The 2 mm side cover of a field robot is held only round its rim, and leg shafts pass through two 92 mm holes centred 50 mm either side of its middle, where rubber seals need it to stay flat. A stiffener goes upright on its inner face beyond each hole, reached by two M6 screws from outside that stand 175 mm from the cover's middle and 85 mm above and below mid-height. Behind the cover there are 41 mm of depth and 264 mm of height between the frame's rails; hands and branches may push with 100 N, only the outside can be reached once the cover is on, and 40 are needed a year.

A strip of the cover 30 mm wide has a second moment of only 30 x 2³ / 12 = 20 mm⁴. An angle of 30 x 30 x 3 has about 14,600, and its standing leg uses 30 of the 41 mm of depth. With 100 N midway between screws 170 mm apart, the bending is 4.3 N m, or some 6 MPa.

So I saw stock 6063 angle to 220 mm, which leaves 22 mm to the rail at each end. It needs no bending tool and does not rust behind the cover.

The screws can only be turned from outside, so the threads must stay on the rib. Two 8.7 mm holes, 85 mm either side of its middle, take self-clinching M6 nuts. They stand 17 mm from the heel, which leaves the nut clear of the standing leg.

CAD program (CadQuery, mm):

```python
"""Side rib."""

import cadquery as cq

ANGLE_W, ANGLE_T = 30, 3  # the angle's legs: width and thickness
SIDE_RIB_UP = 85
SIDE_RIB_L = 220
SIDE_RIB_HOLE = 17
CLINCH_HOLE = 8.7  # self-clinching nut M6
BOTH = (-1, 1)


def angle_bar(length):
    """Along z, with its heel on the axis and its legs along x and y."""
    return (
        cq.Workplane("XY")
        .polyline(
            [
                (0, 0),
                (ANGLE_W, 0),
                (ANGLE_W, ANGLE_T),
                (ANGLE_T, ANGLE_T),
                (ANGLE_T, ANGLE_W),
                (0, ANGLE_W),
            ]
        )
        .close()
        .extrude(length / 2, both=True)
    )


SIDE_RIB_HOLES = [(SIDE_RIB_HOLE, way * SIDE_RIB_UP) for way in BOTH]

holes = (
    cq.Workplane("XZ")
    .pushPoints(SIDE_RIB_HOLES)
    .circle(CLINCH_HOLE / 2)
    .extrude(-ANGLE_T)
)

result = angle_bar(SIDE_RIB_L).cut(holes)
```
